Two compression springs centre the swinging squeegee of a floor scrubber, and each needs a seat on the swinging side, so 800 are wanted a year. The seat hangs under a 6 mm stainless plate, with the spring's axis 12 mm below the plate's underside and parallel to it. The spring is 20 mm outside and 16.4 mm inside, and pushes with 43 N at rest and 81 N at the end of the swing. An M8 x 10 cap screw with a 13 mm head is to stand in the spring's end as its peg. The floor is 46 mm below the axis, and dirty water and detergent splash the place constantly.

Strength hardly matters here: 81 N at 12 mm below the plate gives 972 N mm, and a root of 24 x 6 mm sees 7 MPa. What sets the thickness is the peg's thread. A 6 mm plate gives M8 most of a diameter of engagement, and it can be cut from the same stainless sheet as the plate above, to which it is welded.

The seat is a 24 mm square, so the 20 mm spring bears on metal all round with 2 mm to spare. The tapped hole lies at its centre, 12 mm below the welded edge. The two lower corners are rounded to 6 mm, so they don't catch hands or debris. It is a flat laser-cut blank with one thread and no bend, and it takes its powder coat after welding.

The model, in FreeCAD:

```python
"""Yoke seat."""

import FreeCAD as App
import Part
from FreeCAD import Vector

SLIDE_T = 6
SQUEEGEE_TOP = 58
SWING_SPRING_Z = 46
SEAT_W = 24


def spring_seat(width, drop, d):
    """Is welded under a plate that lies drop above the spring's axis; a screw's head in it is the spring's peg."""
    part = Part.makeBox(width, drop + SEAT_W / 2, SLIDE_T, Vector(-width / 2, -SEAT_W / 2, 0))
    corners = [
        e for e in part.Edges
        if abs(e.CenterOfMass.y + SEAT_W / 2) < 0.01 and abs(e.CenterOfMass.z - SLIDE_T / 2) < 0.01
    ]
    part = part.makeFillet(6, corners)
    return part.cut(Part.makeCylinder(d / 2, SLIDE_T + 2, Vector(0, 0, -1)))


def make_yoke_seat():
    return spring_seat(SEAT_W, SQUEEGEE_TOP - SWING_SPRING_Z, 8)


result = make_yoke_seat()
Part.show(result)
```
